- Purpose: an anchor on a quadcopter's arm for a snap-on wire cover, which crews pull off by hand to change a motor.
- Heights are from the arm's flat top, 11 mm wide. No holes may be made in the arm.
- The cover is a channel, open below, 65 mm long and 7.4 mm wide inside. At 0.35 mm height, a ridge along each wall narrows it to 6.7 mm. The ridges slope at 45 degrees both ways.
- Three motor leads lie side by side over the strip, their undersides 1.2 mm above the arm.
- Load: propeller wash and vibration; the cover must not rattle or slide.
- 8,000 a year, used outdoors.

The section is constant, so I extrude it in PVC and saw it to 65 mm, the cover's length.

It is 1 mm thick, which stays under the leads. The upper part is 7.5 mm wide, 0.1 mm more than the cover's inside, so the walls pinch it and the cover neither rattles nor creeps along. Below, the sides slope in at 45 degrees to a 6.8 mm neck, where the cover's ridges hook under. The slope lets a firm pull bring the cover off again. The top corners are rounded by 0.2 mm to let it on.

The arm can't be drilled, so double-sided tape holds the strip. The tape lifts the strip by its own thickness, and only 1.2 - 1 = 0.2 mm is free under the leads, so it must be thin film tape, 0.1 mm at most; foam tape would push the strip into the leads. The strip's flat underside gives the tape 6.8 x 65 = 440 mm² to hold by.

CAD program (CadQuery, mm):

```python
"""Cover strip."""

import cadquery as cq

COVER_L = 65
COVER_W = 9.4
COVER_WALL = 1
COVER_BARB, COVER_GRIP = 0.35, 0.1  # the cover snaps over the leads onto a strip that is taped to the arm, and pinches it

wide = (COVER_W + COVER_GRIP) / 2 - COVER_WALL
side = [
    (wide - COVER_BARB, 0),
    (wide - COVER_BARB, COVER_BARB),
    (wide, 2 * COVER_BARB),
    (wide, COVER_WALL),
]
section = side + [(-x, y) for x, y in reversed(side)]

result = (
    cq.Workplane("YZ")
    .polyline(section)
    .close()
    .extrude(COVER_L / 2, both=True)
    .faces(">Z")
    .edges("|X")
    .fillet(0.2)
)
```
